All positions are in mm from the robot's centre, x right, y forward. The base's control gear must come out downward as one unit, through a T-shaped opening in the chassis: 154 wide ahead of y = -95, 306 behind it, ending at y = ±244. Design what carries the gear.

The chassis has M4 threads at (±110, -252), (±110, -85), (±83.5, 60) and (±60, 252). The battery, 140 x 200 and centred, passes through. M4 fixings: battery tray (±55, ±122), battery bridge (±35, ±122), wheel driver (±69, -192 ± 30), relays (±118, -103), resistor (118, -195 ± 31). The power board's M3 standoffs stand at x = 0 and ±70, y = 186 ± 40.

The gear weighs 5 kg; allow three times that for steps. Stay within y = ±263, and x = ±157 behind y = -74, ±91 ahead of it. Dry, indoors, 600 a year.

The piece is screwed up against the chassis from below, so it must be larger than the opening and flat. I use a T of 4 mm aluminium 5052 sheet, laser-cut, then drilled and tapped in a jig. It overlaps the opening by 13 mm beside the stem, 16 at both ends and 19 at the T's neck, where the chassis screws sit. The rear bar's sides overlap by only 3 mm, because the room ends there.

The chassis screws hold the gear and the plate's own 0.95 kg. Three times 5.95 kg is 175 N; over eight M4 screws that is about 22 N each, which is little. The thickness is there for the threads: 4 mm gives M4 more than five turns, so the units need no loose nuts.

The battery's window is 141 x 203 mm. It leaves 0.5 mm at each side and 1.5 at each end, so the plate also locates the battery sideways. Webs of 19.5 mm remain beside it. The power board gets 3.4 mm clearance holes, since its standoffs are screwed on from below.

The part in CadQuery (millimetres):

```python
"""Electrics plate."""

import cadquery as cq

SIDES = (1, -1)
CLEAR = {3: 3.4, 4: 4.5, 5: 5.5, 6: 6.6, 8: 9}  # ISO 273 clearance holes
BAY, ELECTRICS, ELECTRICS_T = (77, 95, 153, 244), (90, 76, 156, 260), 4
BATTERY = (140, 200, 75)
TRAY_SCREW = (55, 122)
BRIDGE_SCREW = (35, 122)
POWER_BOARD = (150, 90)
BOARD_INSET = 5
POWER_BOARD_AT = (0, 186)
DRIVER_AT = (0, -192)
DRIVER_HOLE = (69, 30)
RELAY_AT = [(-118, -125), (118, -125)]
RELAY_EAR = 22
RESISTOR_AT = (118, -195)
RESISTOR_EAR = 31


def four(x, y, about=(0, 0)):
    return [(about[0] + i * x, about[1] + j * y) for j in (-1, 1) for i in (-1, 1)]


def both(points):
    """Points on the right, then their mirror images on the left."""
    return [(side * x, y) for side in SIDES for x, y in points]


def board_holes(size, about=(0, 0)):
    """One at each corner, and two more along a long board."""
    x, y = size[0] / 2 - BOARD_INSET, size[1] / 2 - BOARD_INSET
    return four(x, y, about) + (four(0, y, about)[::2] if size[0] > 120 else [])


UNIT_SCREWS = [*four(*DRIVER_HOLE, DRIVER_AT), *[(x, y + RELAY_EAR) for x, y in RELAY_AT], *four(0, RESISTOR_EAR, RESISTOR_AT)[::2]]
ELECTRICS_SCREWS = both([(110, 10 - BAY[1]), (110, -BAY[3] - 8), ((BAY[0] + ELECTRICS[0]) / 2, 60), (60, BAY[3] + 8)])
POWER_BOARD_HOLES = board_holes(POWER_BOARD, POWER_BOARD_AT)
ELECTRICS_TAPS = four(*TRAY_SCREW) + four(*BRIDGE_SCREW) + UNIT_SCREWS


def tee(stem, neck, half, end, radius, thickness):
    """A T whose bar lies at the rear."""
    right = [(half, -end), (half, -neck), (stem, -neck), (stem, end)]
    return (
        cq.Workplane("XY")
        .polyline(right + [(-x, y) for x, y in right[::-1]])
        .close()
        .extrude(thickness)
        .edges("|Z and (not (<X or >X or >Y))")
        .fillet(6)
        .edges("|Z and (<X or >X or >Y)")
        .fillet(radius)
    )


def make_electrics_plate():
    # locates the battery sideways
    window = (
        cq.Workplane("XY")
        .box(BATTERY[0] + 1, BATTERY[1] + 3, ELECTRICS_T, centered=(True, True, False))
        .edges("|Z")
        .fillet(3)
    )
    plate = tee(*ELECTRICS, 8, ELECTRICS_T).cut(window)
    for d, places in [(CLEAR[4], ELECTRICS_SCREWS), (CLEAR[3], POWER_BOARD_HOLES), (4, ELECTRICS_TAPS)]:
        holes = cq.Workplane("XY").pushPoints(places).circle(d / 2).extrude(ELECTRICS_T)
        plate = plate.cut(holes)
    return plate


result = make_electrics_plate()
```
